- Where it works: second reduction of a small servo, turning about a fixed pin that rises from a boss.
- Datum: top of that boss, z up, mm. The boss is 5.6 across, and its centre lies 0.45 to one side of the pin.
- Driven by a steel pinion: 11 teeth, module 0.3, shifted out by 0.5, 7.05 from the pin, teeth from z = -1.85 to -0.1. Reduction 3.27.
- Carries a hardened pinion, which enters from above: 9 teeth, module 0.3, shifted out by 0.5, tips turned to 3.1, roots 2.25, seat from z = 0.1 to 1.9.
- Another gear's hub turns below, up to z = -1.85, or -1.7 when that gear floats up. Above z = 0.3 a pinion 5.1 across turns 7.05 away.
- End float 0.15, greased.
- At stall 0.071 N m; about 990 rpm unloaded.
- Quantity: 3,000 a year.

The driving teeth lie below the top of the boss and the carried pinion sits above it, so the wheel has to reach down round the boss. I make it a cup: a toothed rim below, a solid web above.

The boss is off-centre, and its far side lies 2.8 + 0.45 = 3.25 mm from the pin. The hollow is 7 mm across, which leaves 0.25 mm there, and 1.6 mm deep. The rim's underside is 0.35 mm above the hub below, and still 0.2 mm when that hub floats up.

11 teeth times 3.27 gives 36, shifted in by 0.5. They are 1.4 mm wide and fully covered by the pinion while the wheel rests on the boss; when it floats up by 0.15 mm, 1.25 mm stays covered. The upper part narrows to 8.4 mm, so the 5.1 mm pinion beside it has 0.3 mm of room.

The web is 1.8 mm thick and has a broached toothed hole, which carries 0.071 N m by form; only the tooth tips press. 42CrMo4 bar, bought toughened, takes the 13 N on the teeth without a hardening step that could distort the thin cup.

The part in build123d (millimetres):

```python
"""Second wheel. Its origin is on the pin's axis at the rim's underside, 1.5 below the top of the boss."""

import math
from build123d import *

SEAT_LEAD_IN = 0.3
MODULE, LAST_MODULE = 0.3, 0.4  # the three fast stages take the finest hob
BACKLASH = {MODULE: 0.01, LAST_MODULE: 0.015}  # off the teeth of the pinions and the output gear
WHEEL_BACKLASH = {1: 0.06, 2: 0.03, 3: 0.025}  # off the wheels' teeth, most at the motor; with the play on the pins, 0.6 degrees at the output
PRESSURE_ANGLE, SHIFT, TIP_TRIM, ROOT_ROUND = 20, 0.5, 0.1, 0.3  # pinions are shifted out, wheels as far in
WHEEL_Z = {1: 42, 2: 36, 3: 38}
PINION_Z = {1: 11, 2: 9, 3: 10}
PINION_M = {1: MODULE, 2: MODULE, 3: LAST_MODULE}
WHEEL_W, SEAT_L, HUB_D = {1: 1, 2: 1.4, 3: 1.6}, {1: 1.4, 2: 1.8, 3: 1.6}, {1: 5, 2: 8.4}
DISH_D, DISH = 7, {1: 0, 2: 1.6, 3: 0}  # wheel 2 is hollow underneath, and its rim hangs round the boss
WHEEL_L = {n: DISH[n] + SEAT_L[n] for n in SEAT_L}
SEAT_STEP, SEAT_PRESS, FLANK_PLAY, PILOT_OVER = {1: 0.4, 2: 0.4, 3: 0.6}, 0.02, 0.02, 0.3  # the tips of the teeth press, their flanks slip in
ON_BASE = (Align.CENTER, Align.CENTER, Align.MIN)
HANGING = (Align.CENTER, Align.CENTER, Align.MAX)


def level(z):
    return Plane.XY.offset(z)


def polar(radius, angle):
    return radius * math.cos(angle), radius * math.sin(angle)


def tip_d(teeth, shift, module=MODULE):
    return module * (teeth + 2 + 2 * shift) - (TIP_TRIM if shift > 0 else 0)


def root_d(teeth, shift, module=MODULE):
    return module * (teeth - 2.5 + 2 * shift)


def pinion_d(n):
    return tip_d(PINION_Z[n], SHIFT, PINION_M[n])


def seat_d(n):
    return pinion_d(n) - SEAT_STEP[n]


def pilot_d(n):
    return root_d(PINION_Z[n], SHIFT, PINION_M[n]) + PILOT_OVER


def gear_outline(teeth, shift, module=MODULE, outside=None, inside=None, fuller=0.0):
    """Involute teeth, the first on +x."""
    pressure = math.radians(PRESSURE_ANGLE)
    tip, root = (outside or tip_d(teeth, shift, module)) / 2, (inside or root_d(teeth, shift, module)) / 2
    base = module * teeth / 2 * math.cos(pressure)
    thickness = module * (math.pi / 2 + 2 * shift * math.tan(pressure)) - BACKLASH[module] + fuller

    def half_angle(radius):
        roll = math.acos(min(1, base / radius))
        return thickness / (module * teeth) + math.tan(pressure) - pressure - math.tan(roll) + roll

    bottom = root if inside else root + ROOT_ROUND * module
    start = max(base, bottom)
    flank = [(r, half_angle(r)) for r in (start + (tip - start) * (k / 4) ** 1.5 for k in range(5))]
    foot, land, pitch = flank[0][1], flank[-1][1], 2 * math.pi / teeth
    with BuildSketch() as outline:
        with BuildLine():
            for middle in (k * pitch for k in range(teeth)):
                for side in (-1, 1):
                    Spline([polar(r, middle + side * angle) for r, angle in flank])
                    if bottom < start:
                        Line(polar(bottom, middle + side * foot), polar(start, middle + side * foot))
                ThreePointArc(polar(tip, middle - land), polar(tip, middle), polar(tip, middle + land))
                ThreePointArc(polar(bottom, middle + foot), polar(root, middle + pitch / 2), polar(bottom, middle + pitch - foot))
        make_face()
    return outline.sketch


def toothed_hole(n):
    return gear_outline(PINION_Z[n], SHIFT, PINION_M[n], seat_d(n) - SEAT_PRESS, pilot_d(n), FLANK_PLAY)


n = 2

teeth, hole = gear_outline(WHEEL_Z[n], -SHIFT, fuller=BACKLASH[MODULE] - WHEEL_BACKLASH[n]), toothed_hole(n)
with BuildPart() as gear:
    extrude(teeth, amount=WHEEL_W[n])
    if n in HUB_D:
        Cylinder(HUB_D[n] / 2, WHEEL_L[n], align=ON_BASE)
    if DISH[n]:
        Cylinder(DISH_D / 2, DISH[n], align=ON_BASE, mode=Mode.SUBTRACT)
    # The hole is countersunk on the side from which the pinion comes
    with Locations(Plane.XY.rotated((180, 0, 0)) if n == 3 else level(WHEEL_L[n])):
        Cone(pilot_d(n) / 2 - SEAT_LEAD_IN, pilot_d(n) / 2 + SEAT_LEAD_IN, 2 * SEAT_LEAD_IN, align=HANGING, mode=Mode.SUBTRACT)
    extrude(hole, amount=WHEEL_L[n], mode=Mode.SUBTRACT)

result = gear.part
```
